This plate hangs a drive wheel's gearbox under its suspension arm, and it decides whether the wheel runs straight. Take the gearbox's output face as datum, inboard positive.

- Gearbox top: 120 along the vehicle, 110 inboard. M8 threads, 16 deep, at 47 and 93, and 8 mm dowel holes, 10 deep, at 70; all are 45 each side of the wheel's axis.
- Arm: 25 mm steel plate standing on top, its middle at 15, welded on both sides. It starts 40 ahead of the wheel's axis and runs astern past the gearbox.
- Tyre: its inner side is 10 outboard of the datum.

The wheel pushes up with 4 kN, 45 outboard of the datum. We build 400 of these a year.

The wheel stands outboard of all four screws, so it levers the gearbox down at its inner end. The moment about the output face's edge is 4 kN × 45 = 180 N m, which puts about 770 N on each far screw and 390 on each near one. They bend the plate at the arm's inner side with 116 N m. The plate is 126 wide, but the arm stands on only 40 + 63 = 103 of it. At 103 wide and 11 thick that gives 116,000 / (103 × 11² / 6) = 56 MPa, low for S355.

The plate runs 5 past the output face. That leaves a ledge of 7.5 outside the arm for the outer weld, and still 5 to the tyre.

It is laser-cut and welded first. Only then are the face, the screw holes and the two 7.98 dowel holes machined, true to the arm's pivot. Weld distortion would otherwise go straight into the wheel's camber and toe.

CAD program (build123d, mm):

```python
"""Gearbox plate. Faced and dowelled after welding, true to the arm's pivot: it sets the wheel's camber and toe.
x = 0 is the gearbox's output face, but x grows outboard here, so inboard is negative; z = 0 is the face on the gearbox."""

from build123d import *

GEARBOX_BOLT_Y = 45
GEARBOX_BOLT_Z = (47, 93)
GEARBOX_PLATE_T, GEARBOX_PLATE_OVER, GEARBOX_DOWEL_Z = 11, 5, 70  # the plate runs past the gearbox, to carry the arm's outer weld
TRAVEL_UNIT = dict(side=120, deep=110, stage=(96, 62), motor=(80, 172))
DOWEL_SEAT = 7.98
CLEAR = {3: 3.4, 4: 4.5, 5: 5.5, 6: 6.6, 8: 9, 10: 11}
SIDES = (1, -1)
UNDER = (Align.CENTER, Align.CENTER, Align.MAX)
CUT = Mode.SUBTRACT


def span_box(x, y, radius=0):
    """A rectangle from x[0] to x[1] and from y[0] to y[1]."""
    with BuildSketch() as box:
        with Locations((sum(x) / 2, sum(y) / 2)):
            Rectangle(abs(x[1] - x[0]), abs(y[1] - y[0]))
        if radius:
            fillet(box.vertices(), radius)
    return box.sketch


def drill(points, d, top, depth=None):
    """Holes downward from z = top in the piece being built."""
    with Locations(*[(x, y, top) for x, y in points]):
        Cylinder(d / 2, depth or 400, align=UNDER, mode=CUT)


GEARBOX_HOLES = [(-z, s * GEARBOX_BOLT_Y) for z in GEARBOX_BOLT_Z for s in SIDES]
GEARBOX_DOWELS = [(-GEARBOX_DOWEL_Z, s * GEARBOX_BOLT_Y) for s in SIDES]

with BuildPart() as plate:
    with BuildSketch():
        add(span_box((-TRAVEL_UNIT["deep"], GEARBOX_PLATE_OVER), [s * (TRAVEL_UNIT["side"] / 2 + 3) for s in SIDES], 6))
    extrude(amount=GEARBOX_PLATE_T)
    drill(GEARBOX_HOLES, CLEAR[8], GEARBOX_PLATE_T)
    drill(GEARBOX_DOWELS, DOWEL_SEAT, GEARBOX_PLATE_T)

result = plate.part
```
